- Backbone of a hopping toy rabbit; every other group fixes to it.
- Datum: x from the middle, y rearward from the front leg pivot, z up from the deck's underside.
- Below: two leg brackets, screws at (±18, −6.5) and (±10, 5.2), 2.55 mm locating holes at (±18, 6.5) and (±10, −5.2). Gearbox top, 26 wide, y 10.5 to 82; screws (±18, 58), 2.4 mm pegs (±18, 47).
- Above: cell tray, underside z 11, 4.95 mm sockets at y 19.3 and 67.3; lead socket 4.6 × 10 × 7.4 at (17, 27), passed up from below with its leads.
- Switch body 7 × 14.4 at (−20.5, 22), ear screws 19 apart along y.
- Head: screws along y at x ±7.5, z 9; its bosses end at y −17.8. Its back stands at y −23.8, and a rib on it, 18 wide, hooks under the deck's front edge.
- Tail tab 7 × 2.4 at y 90; its barb snaps under an edge 7 mm below the deck's top.
- Screws: 2 × 8 self-tapping, clamping 2 mm, but 0.5 at the switch's ears and 1.3 to 1.6 at the tray.
- Leg links may lean in to x ±24.1.
- Loads: 50 N down at y 43, carried at y 0 and 69; 10 N rearward on the head at z 60; a grip that squeezes the front feet together with 10 N at z −64.
- 30,000 a year.

A flat plate can carry all these groups, so I mould one in ABS, 47 wide, 123 long and 2.5 thick. That leaves 0.6 mm to the leaning links.

Pockets underneath leave a rim, two long ribs and a 2 mm skin. Behind y 36 the skin drops to 1.2 mm, because the gearbox backs it. A solid band, 18.6 wide and 2.5 thick, ties the leg brackets together. Alone it would see 10 × 64/19.4 = 33 MPa from a squeeze of the front feet, against some 40 that ABS stands; the plate around it and the head's lug share that load. Beside the switch and the window for the lead socket, 34 mm of width remains; 18.7 N × 18.6 mm gives 15 MPa there. I put no second window on the right: nothing would pass through it, and it would leave only 28 mm, with 17 MPa.

Screws from below reach 6 mm in, more than the plate has, so bosses on top give 7 mm pilots.

The head's lug is 2 mm thick. Alone it would see 10 × 57.5/15 = 38 MPa from the head load, so three gussets stand behind it.

The mould opens straight, without slides: the lug's holes are open at the top, and the socket's hooks are formed through windows. A collar below deepens the tail's slot to 7 mm.

The model, in build123d:

```python
"""Deck. Its underside lies on z = 0, with the origin over the front pivot."""

from math import radians, tan
from build123d import *

DRAFT = 1
RIB_DRAFT = 0.6
SHUT_OFF = 3  # draft where steel shuts on steel
PLAY = 0.2  # general gap to the parts that fit here
LEAD_IN = 0.3
SLIP = 0.05  # a little extra on the pilot holes and the tail's slot
CATCH_PLAY = 0.15  # behind a barb
SCREW_L = 8
PILOT_D, CLEAR_D = 1.6, 2.3
SCREW_BOSS_D = 4.6
LUG_T = 2  # what a screw clamps
PILOT_L = SCREW_L - LUG_T + 1
PLATE_T = 2.4
PLATE_EDGE_R = 0.6
BARB = 0.4
BARB_L = 1.5
HEAD_Y = -23.8
NECK_X = 7.5
NECK_Z = 43
NECK_L = 6
DECK_Z, DECK_T, DECK_W = 34, 2.5, 47
DECK_FRONT, DECK_REAR, DECK_CORNER_R = HEAD_Y + PLAY, 99, 14
MOUNT_X, MOUNT_D, MOUNT_H, MOUNT_BORE = 18, 6.6, 5.8, 3.6
CASE_SCREW_Y, CASE_PEG_Y = 58, 47
HANGER_SCREWS = [(MOUNT_X, -6.5), (10, 5.2)]  # across the flange, corner to corner, with pegs in its other corners
PEG_D, PEG_PLAY = 2.4, 0.15
WINDOW, WINDOW_W, WINDOW_L = (16.5, 14.4), 6, 8.4  # passes the socket and its leads
DECK_HOLE_D = 3
DECK_SKIN, DECK_RIM, DECK_RIB_T, DECK_RIB_X = 2, 1.6, 1, 7  # ribbed underside
REAR_SKIN, REAR_SKIN_Y = 1.2, 36  # where the gearbox backs the deck
NECK_LUG, NECK_GUSSET = (22.6, 10), (1.2, 9)
TAIL_Y = 90
TAIL_TAB = (7, 7)
TAIL_COLLAR_WALL = 1.4
FLANGE_W = 18.6
TRAY_Y, TRAY_Z = 43.3, 45
POST_Y = 24
JACK_X, JACK_Y = 17, 27
JACK = (4.6, 10, 7.4)
JACK_HOOK_W, JACK_HOOK_T, JACK_STOP = 6, 1.3, (3, 1.2, 0.8)
SWITCH_X, SWITCH_Y = -20.5, 22
SWITCH_BODY = (7, 14.4, 7)
SWITCH_EARS = 19
SWITCH_EAR_L = 23.4
SWITCH_BOSS_D, SWITCH_BOSS_H = 4, 5.1
SIDES = (-1, 1)  # right, left
UP = (Align.CENTER, Align.CENTER, Align.MIN)


def boss(diameter, start, end, draft=DRAFT):
    """A round boss or core pin on the Z axis, of that diameter at start, that tapers toward end."""
    tip = diameter / 2 - abs(end - start) * tan(radians(draft))
    return Solid.make_cone(diameter / 2, tip, abs(end - start), Plane((0, 0, start), z_dir=(0, 0, end - start)))


def bore(diameter, mouth, end, lead_in=LEAD_IN, draft=0):
    """A hole on the Z axis with a chamfered mouth."""
    place = Plane((0, 0, mouth), z_dir=(0, 0, end - mouth))
    hole = boss(diameter, mouth, end, draft) if draft else Solid.make_cylinder(diameter / 2, abs(end - mouth), place)
    return hole + Solid.make_cone(diameter / 2 + lead_in, diameter / 2 - lead_in, 2 * lead_in, place)


def pilot(mouth, end):
    """The hole in which a screw cuts its thread."""
    return bore(PILOT_D + SLIP, mouth, end, PLAY, RIB_DRAFT)


def hook(face, crest, back, heights, width):
    """A hook that rises from z = 0 with its crest toward -X, and the window beneath it through which the mould forms its catch."""
    root, catch, top = heights
    lean = tan(radians(RIB_DRAFT))
    under = [(face, 0), (face - root * lean, root), (crest, catch)]
    mouth = crest - catch * tan(radians(SHUT_OFF)) - 2 * LEAD_IN
    outlines = ([*under, (crest, catch + LEAD_IN), (face + PLAY, top), (back - top * lean, top), (back, 0)], [*under, (mouth, catch), (mouth, 0)])
    parts = []
    for outline in outlines:
        with BuildPart(mode=Mode.PRIVATE) as part:
            with BuildSketch():
                with Locations((mouth, 0)):
                    Rectangle(2 * (back - mouth), width, align=(Align.MIN, Align.CENTER))
            extrude(amount=top, taper=SHUT_OFF)
            with BuildSketch(Plane.XZ):
                Polygon(*outline, align=None)
            extrude(amount=width, both=True, mode=Mode.INTERSECT)
        parts.append(part.part)
    return parts


def jack_hooks():
    """The deck's two hooks for the socket, and their windows."""
    face, catch = JACK[0] / 2 + PLAY, DECK_T + JACK[2] + CATCH_PLAY
    arm = hook(face, JACK[0] / 2 - BARB, face + JACK_HOOK_T, (catch - SLIP, catch, catch + BARB_L), JACK_HOOK_W)
    return [[Location((JACK_X, JACK_Y, 0), 90 - 90 * side) * part for side in SIDES] for part in arm]


outer, inner = HANGER_SCREWS
mounts = [(side * x, y) for side in SIDES for x, y in (outer, (MOUNT_X, CASE_SCREW_Y))]
hooks, hook_windows = jack_hooks()
with BuildPart() as deck:
    with BuildSketch():
        with Locations((0, (DECK_FRONT + DECK_REAR) / 2)):
            RectangleRounded(DECK_W, DECK_REAR - DECK_FRONT, DECK_CORNER_R)
    extrude(amount=DECK_T, taper=DRAFT)
    fillet(deck.edges().group_by(Axis.Z)[-1], PLATE_EDGE_R)
    with BuildSketch() as pockets:  # between rim, ribs and pads
        with Locations((0, (DECK_FRONT + DECK_REAR) / 2)):
            RectangleRounded(DECK_W - 2 * DECK_RIM, DECK_REAR - DECK_FRONT - 2 * DECK_RIM, DECK_CORNER_R - DECK_RIM)
            with GridLocations(2 * DECK_RIB_X, 0, 2, 1):
                Rectangle(DECK_RIB_T, DECK_REAR - DECK_FRONT, mode=Mode.SUBTRACT)
        Rectangle(DECK_W, FLANGE_W, mode=Mode.SUBTRACT)  # a solid band ties the hangers together
        with Locations(*[(side * DECK_W / 2, y) for side in SIDES for y in (CASE_SCREW_Y, CASE_PEG_Y)]):
            SlotCenterToCenter(DECK_W - 2 * MOUNT_X, SCREW_BOSS_D, mode=Mode.SUBTRACT)
        with Locations((SWITCH_X, SWITCH_Y)):
            Rectangle(SWITCH_BODY[0] + 2 * DECK_RIM, SWITCH_EAR_L + 2 * DECK_RIM, mode=Mode.SUBTRACT)
        with Locations((JACK_X, JACK_Y)):
            Rectangle(JACK[1], JACK[1], mode=Mode.SUBTRACT)
    extrude(amount=DECK_T - DECK_SKIN, mode=Mode.SUBTRACT)
    with BuildSketch():
        add(pockets.sketch)
        split(bisect_by=Plane.XZ.offset(-REAR_SKIN_Y), keep=Keep.BOTTOM)
    extrude(amount=DECK_T - REAR_SKIN, mode=Mode.SUBTRACT)
    with BuildSketch():
        with Locations(WINDOW):
            RectangleRounded(WINDOW_W, WINDOW_L, 1.5)
        with Locations((SWITCH_X - 1, SWITCH_Y)):
            Rectangle(SWITCH_BODY[0] + 2 + 2 * PLAY, SWITCH_BODY[1] + 2 * PLAY)
        with Locations((0, TRAY_Y)):
            Circle(DECK_HOLE_D / 2)
        with Locations((MOUNT_X, CASE_PEG_Y), (-MOUNT_X, CASE_PEG_Y)):
            Circle((PEG_D + PEG_PLAY) / 2)
    extrude(amount=DECK_T, mode=Mode.SUBTRACT)
    with Locations(*mounts):  # hangers and gearbox are screwed up into these
        add(boss(MOUNT_D, DECK_T, DECK_T + MOUNT_H))
        add([boss(MOUNT_BORE, DECK_T + MOUNT_H, PILOT_L), pilot(0, PILOT_L)], mode=Mode.SUBTRACT)
    with Locations(*[(side * inner[0], inner[1]) for side in SIDES]):
        add(boss(SCREW_BOSS_D, DECK_T, PILOT_L))
        add(pilot(0, PILOT_L), mode=Mode.SUBTRACT)
    with Locations(*[(side * x, -y) for side in SIDES for x, y in HANGER_SCREWS]):  # pegs that locate the hangers
        add(boss(PEG_D, 0, -LUG_T))
    add(hooks)  # clip for the socket
    add(hook_windows, mode=Mode.SUBTRACT)
    with Locations((JACK_X, JACK_Y, DECK_T)), GridLocations(0, JACK[1] + JACK_STOP[1] + PLAY, 1, 2):
        Box(*JACK_STOP, align=UP)
    with Locations((0, TRAY_Y - POST_Y), (0, TRAY_Y + POST_Y)):  # spigots in the tray's posts
        add(boss(SCREW_BOSS_D + PLAY, DECK_T, TRAY_Z - DECK_Z, RIB_DRAFT))
        add([pilot(TRAY_Z - DECK_Z, TRAY_Z - DECK_Z - SCREW_L), boss(PEG_D, DECK_T - DECK_SKIN, TRAY_Z - DECK_Z - SCREW_L)], mode=Mode.SUBTRACT)
    with Locations((SWITCH_X, SWITCH_Y - SWITCH_EARS / 2), (SWITCH_X, SWITCH_Y + SWITCH_EARS / 2)):
        add(boss(SWITCH_BOSS_D, 0, -SWITCH_BOSS_H))
        add(pilot(DECK_T, -SWITCH_BOSS_H), mode=Mode.SUBTRACT)
    with BuildSketch(Plane.XY.offset(DECK_T)):  # lug for the head
        with Locations((0, HEAD_Y + NECK_L + LUG_T / 2)):
            Rectangle(NECK_LUG[0], LUG_T)
    extrude(amount=NECK_LUG[1], taper=RIB_DRAFT)
    with BuildSketch(Plane.XZ.offset(-(HEAD_Y + NECK_L - 1))):
        with Locations((NECK_X, NECK_Z - DECK_Z), (-NECK_X, NECK_Z - DECK_Z)):
            Circle(CLEAR_D / 2)
            Polygon((-CLEAR_D / 2, 0), (CLEAR_D / 2, 0), (CLEAR_D / 2 + PLAY, NECK_LUG[1]), (-CLEAR_D / 2 - PLAY, NECK_LUG[1]), align=None)
    extrude(amount=-LUG_T - 2, mode=Mode.SUBTRACT)
    with BuildPart(mode=Mode.ADD):  # gussets behind the lug
        toe = HEAD_Y + NECK_L + LUG_T + NECK_GUSSET[1]
        with BuildSketch(Plane.XY.offset(DECK_T)):
            with Locations((0, toe - (NECK_GUSSET[1] + LUG_T / 2) / 2)), GridLocations(NECK_LUG[0] / 2 - NECK_GUSSET[0] / 2 - PLAY, 0, 3, 1):
                Rectangle(NECK_GUSSET[0], NECK_GUSSET[1] + LUG_T / 2)
        extrude(amount=NECK_GUSSET[1], taper=RIB_DRAFT)
        split(bisect_by=Plane((0, toe, DECK_T), z_dir=(0, 1, 1)), keep=Keep.BOTTOM)
    with BuildSketch(Plane.XY.offset(DECK_T - REAR_SKIN)):  # collar for the tail
        with Locations((0, TAIL_Y)):
            RectangleRounded(PLATE_T + 2 * TAIL_COLLAR_WALL, TAIL_TAB[0] + 2 * TAIL_COLLAR_WALL, 1)
    extrude(amount=REAR_SKIN - TAIL_TAB[1], taper=DRAFT)
    with BuildSketch(Plane.XY.offset(DECK_T)):
        with Locations((0, TAIL_Y)):
            Rectangle(PLATE_T + PLAY + SLIP, TAIL_TAB[0] + PLAY + SLIP)
    extrude(amount=-TAIL_TAB[1], taper=RIB_DRAFT, mode=Mode.SUBTRACT)

result = deck.part
```
